Behind a robot's base, a housing must protect the position-converter board and the place where the motor cables enter. 1,500 are needed a year, to IP64.

Positions (u, v) in mm from the middle of the back; the opposite side is open.

- Bracket behind: four M6 screws from inside at (±55, ±64), with sealing rings under their heads.
- Board, 190 × 100: six M3 spacers at u = 6, 95, 184 and v = ±44.
- Cable bundle: a grommet for a 44 mm hole at (-180, 20), and a screen clamp on two M4 screws 31 to each side of it in v.
- Two M6 earth studs at (-110, -50) and (-70, 44), on serrated washers that cut through paint; thread locker seals their through holes.
- Two cover plates close an outline of 450 × 180, with M5 screws at u = -214, -104, -76, 67, 214 and v = ±79. They meet at u = -90, over a loose bar 15.5 × 159.5 × 6 that lies flush with the rim.
- Inside depth about 100 for cable bends.

Sealing, screw bosses and a deep cavity are wanted in one piece, 1,500 times a year. That suits gravity die casting in A356; a welded sheet box would need its bosses added and its seams sealed.

The box is 110 mm deep with walls of about 6 mm, and 2° of draft lets it leave the mould. The floor is 10 mm thick so that the board's and clamp's threads stay blind: the deepest, M4, needs 6.5 mm of thread and 2.1 mm of drill run-out.

The cover screws stand in ribs that rise from floor to rim along the long walls. On each of these walls one rib, 40 mm wide, serves both screws beside the joint at u = -90, and its top is pocketed 6 mm deep for the loose bar. The rim is milled flat for the gasket, and the box is painted.

CAD program (CadQuery, mm):

```python
"""Connector box."""

import math
import cadquery as cq

DRAFT_ANGLE = 2
DRAFT = math.tan(math.radians(DRAFT_ANGLE))
PITCH = {3: 0.5, 4: 0.7, 5: 0.8, 6: 1, 8: 1.25, 10: 1.5, 12: 1.75, 16: 2}  # ISO 261
CLEARANCE = {3: 3.4, 4: 4.5, 5: 5.5, 6: 6.6, 8: 9, 10: 11, 12: 13.5, 16: 17.5}  # ISO 273
BOX_SIZE = (450, 180, 110)
BOX_WALL = 6
BOX_SCREWS = [(u, v) for u in (-55, 55) for v in (-64, 64)]
BOX_ENTRY = (-180, 20)  # across and down from the box's middle
BOX_SPLIT = -90
BRIDGE = (16, 160, 6)  # room for the loose bar under the cover plates' joint, 0.5 longer and wider than the bar
BOARD_Y = 95
BOARD_HOLES = [(x, y) for x in (-89, 0, 89) for y in (-44, 44)]
CONDUIT_SEAT = 44


def facing(at, out):
    """The plane through a point that looks toward out."""
    return cq.Plane(origin=at, xDir=(1, 0, 0), normal=out)


def lug(plane, width, length, height, radius=6):
    """A cast pad with draft, whose top lies in the plane."""
    base = (
        cq.Sketch()
        .rect(width + 2 * height * DRAFT, length + 2 * height * DRAFT)
        .vertices()
        .fillet(radius + height * DRAFT)
    )
    return cq.Workplane(plane).workplane(offset=-height).placeSketch(base).extrude(height, taper=DRAFT_ANGLE)


def tapped(body, points, size, depth):
    """Threaded holes; depth is the full thread's."""
    drill = round(size - PITCH[size] + 0.001, 1)
    return body.pushPoints(points).cboreHole(drill, size, depth, depth + 3 * PITCH[size])


LID_SCREW_U, LID_SCREW_V = (-214, BOX_SPLIT - 14, BOX_SPLIT + 14, 67, 214), 79
LID_SCREWS = [(u, side * LID_SCREW_V) for u in LID_SCREW_U for side in (-1, 1)]
BOX_RIBS = [(LID_SCREW_U[0] - 8, 27), (BOX_SPLIT, 40), (LID_SCREW_U[3], 11), (LID_SCREW_U[4] + 8, 27)]  # middle, width
BOARD_POSTS = [(BOARD_Y + u, v) for u, v in BOARD_HOLES]
EARTH_AT = [(-110, -50), (-70, 44)]
SCREEN_CLAMP_SCREWS = [(0, -31), (0, 31)]
BOX_FLOOR = 10


def box_casting():
    width, height, depth = BOX_SIZE
    box = lug(facing((0, 0, 0), (0, 0, -1)), width - 8, height - 8, depth, 8).faces("<Z").edges().fillet(5)
    cavity = (
        lug(facing((0, 0, BOX_FLOOR), (0, 0, -1)), width - 8 - 2 * BOX_WALL, height - 8 - 2 * BOX_WALL, depth, 6)
        .faces("<Z")
        .edges()
        .fillet(4)
    )
    for u, length in BOX_RIBS:
        for side in (1, -1):
            cavity = cavity.cut(lug(facing((u, side * (LID_SCREW_V + 8), depth + 5), (0, 0, 1)), length, 27, depth + 4, 5))
    return box.cut(cavity)


# Rim: bridge seats and lid screws
bridge_seat = cq.Sketch().rect(BRIDGE[0], 10).vertices().fillet(2.5)
box = (
    box_casting()
    .copyWorkplane(cq.Workplane("XY", origin=(0, 0, BOX_SIZE[2])))
    .pushPoints([(BOX_SPLIT, side * (BRIDGE[1] / 2 - 5)) for side in (1, -1)])
    .placeSketch(bridge_seat)
    .cutBlind(-BRIDGE[2])
)
box = tapped(box, LID_SCREWS, 5, 13)

# Floor: board posts, screen clamp, harness entry, mounting holes and earth studs
box = box.copyWorkplane(cq.Workplane("XY", origin=(0, 0, BOX_FLOOR)))
box = tapped(box, BOARD_POSTS, 3, 6)
box = tapped(box, [(BOX_ENTRY[0] + u, BOX_ENTRY[1] + v) for u, v in SCREEN_CLAMP_SCREWS], 4, 6.5)
box = (
    box.pushPoints([BOX_ENTRY])
    .hole(CONDUIT_SEAT)
    .pushPoints(BOX_SCREWS)
    .hole(CLEARANCE[6])
    .pushPoints(EARTH_AT)
    .hole(6)
)

result = box
```
